Needed 50,000 times a year, this is the lid of a small mains motor that stands over a sump: it keeps splashes out, sheds heat and holds the upper bearing on the stator's axis against an upward push of about 60 N. From the joint with the lower housing, whose rim has a 42.8 mm radius and four M4 threads 47 mm from the axis, the stator stands up 6 mm with a diameter of 79.96 to 80.06 mm, its windings reach 17.2 mm inside a 36 mm radius, a thermal cut-out on top of one coil reaches 18.4 mm inside a 31 mm radius, and the 22 × 7 mm bearing has its upper face at 20.5 mm. The finished lead comes out through a grommet that stands on the rim between two of the threads, 11.7 mm high and 9.4 mm wide at its top, widening to 10.2 mm at the joint.

The stator itself locates this lid: a seat bored to 80.05 mm goes over the 6 mm that stand out, drawn on by the screws if the stator is at its largest, and 9 mm of depth leaves 3 mm to spare. A thick stack can use only about 1 mm of that, as it lifts the windings and the cut-out toward the dome, whose inside is at about 19.5 mm over the cut-out. The bearing's pocket is bored in the same chucking, and its floor at 20.5 mm takes the 60 N.

Die-cast A380 aluminium gives a domed cup with a 2.5 mm crown, good heat flow and a conductive rim for the earth. Four lugs, 6 mm high, have 4.5 mm holes, with a scallop of 5.5 mm radius cut into the dome above each for the screw's head.

The lead's notch is open to the rim, so the lid comes down over a grommet that is already connected, and no wire is threaded through it. With 0.3 mm of play round the grommet, the rims still close metal to metal. Paint covers the outside, while seats and rim stay bare.

The part in CadQuery (millimetres):

```python
"""Upper shell."""

from math import radians, sin, tan
import cadquery as cq

BEARING_D = 22
M4_CLEAR = 4.5
WALL, DRAFT = 2.5, 1
CUP_R = 40
SHELL_R = 42.8
BAND_R, BAND_H, UPPER_H, DOME_EDGE, CROWN = 44, 4, 24, 10, 3
SHELL_SCREW_R = 47
LUG_R = 4.5
LUG_ANGLE = 35
UPPER_LUG_H = 6
SCALLOP_R = 5.5
CAST_DRAFT, STOCK = 2, 0.4
UPPER_SEAT_D, UPPER_SEAT = 80.05, 9  # slips over the stator, which centres it, with 3 of depth to spare
UPPER_POCKET_Z = 20.5
HOUSING_Z = 13
HOUSING_R = 14
RELIEF_R = 8.5
LEAD_IN_W, LEAD_IN_H = 0.5, 1  # at the mouth of each seat and pocket
GROMMET_W = 10
GROMMET_H = 12
STATOR_D = 80


def slope(height, angle=DRAFT):
    return height * tan(radians(angle))


def outline(*corners):
    """A flat shape through corners (u, v), or (u, v, radius) where it is rounded."""
    shape = cq.Sketch().polygon([c[:2] for c in corners + corners[:1]])
    for u, v, *radius in corners:
        if radius:
            corner = cq.selectors.NearestToPointSelector((u, v, 0))
            shape = shape.vertices(corner).fillet(radius[0]).reset()
    return shape


def turned(*corners):
    """Revolves a section of corners (r, z) about an upright axis."""
    return cq.Workplane("XZ").placeSketch(outline(*corners)).revolve(360, (0, 0, 0), (0, 1, 0))


def lugs(z, height):
    """Four screw lugs, from the rim at z."""
    apex, root = SHELL_SCREW_R + LUG_R / sin(radians(LUG_ANGLE)), CUP_R
    half = slope(apex - root, LUG_ANGLE)
    rim = cq.Workplane("XY", origin=(0, 0, z))
    # Drawn too tall, then trimmed level
    lug = (
        rim.placeSketch(outline((root, -half), (apex, 0, LUG_R), (root, half)))
        .extrude(height + 1, taper=CAST_DRAFT)
        .intersect(rim.circle(2 * apex).extrude(height))
    )
    return [lug.rotate((0, 0, 0), (0, 0, 1), angle) for angle in (45, 135, 225, 315)]


def bored(d, mouth, floor):
    """A flat-bottomed seat between two heights, with a lead-in."""
    return turned((0, mouth), (d / 2 + LEAD_IN_W, mouth), (d / 2, mouth + LEAD_IN_H), (d / 2, floor), (0, floor))


def cord_notch():
    """Open to the rim, so that the cap comes down over the grommet of the finished lead."""
    half, top, lean = GROMMET_W / 2, GROMMET_H, slope(GROMMET_H, CAST_DRAFT)
    return (
        cq.Workplane("YZ", origin=(-BAND_R - 0.5, 0, 0))
        .placeSketch(outline((-half - lean, -STOCK), (half + lean, -STOCK), (half, top, 1.5), (-half, top, 1.5)))
        .extrude(7)
    )


def make_upper_casting():
    seat, ceiling = BEARING_D / 2 - STOCK, UPPER_H - WALL
    casting = turned(
        (0, -STOCK), (BAND_R, -STOCK), (BAND_R - 0.2, BAND_H), (SHELL_R + 0.2, BAND_H + 0.3),
        (SHELL_R - 0.4, UPPER_H - CROWN, DOME_EDGE), (HOUSING_R, UPPER_H, 150), (0, UPPER_H),
    )
    for lug in lugs(-STOCK, UPPER_LUG_H + STOCK):
        casting = casting.union(lug)
    scallop = cq.Solid.makeCone(SCALLOP_R, SCALLOP_R + slope(UPPER_H, CAST_DRAFT), UPPER_H)
    scallops = (
        cq.Workplane("XY", origin=(0, 0, UPPER_LUG_H))
        .polarArray(SHELL_SCREW_R, 45, 360, 4)
        .eachpoint(lambda loc: scallop.moved(loc), True)
    )
    # Inside, with the bearing's housing
    inside = turned(
        (0, -STOCK), (STATOR_D / 2 - 0.3, -STOCK), (STATOR_D / 2 - 1, ceiling - CROWN, DOME_EDGE - 3),
        (HOUSING_R + 0.3, ceiling, 1), (HOUSING_R - 0.2, HOUSING_Z),
        (seat + 0.1, HOUSING_Z), (seat - 0.3, UPPER_POCKET_Z - STOCK), (RELIEF_R, UPPER_POCKET_Z - STOCK),
        (RELIEF_R - 0.2, ceiling), (0, ceiling),
    )
    return casting.cut(scallops).cut(inside).cut(cord_notch())


shell = (
    make_upper_casting()
    .cut(cq.Workplane("XY").circle(2 * BAND_R).extrude(-2 * STOCK))
    .cut(bored(UPPER_SEAT_D, 0, UPPER_SEAT))
    .cut(bored(BEARING_D, HOUSING_Z, UPPER_POCKET_Z))
    .cut(cq.Workplane("XY").polarArray(SHELL_SCREW_R, 45, 360, 4).circle(M4_CLEAR / 2).extrude(UPPER_H))
)

result = shell
```
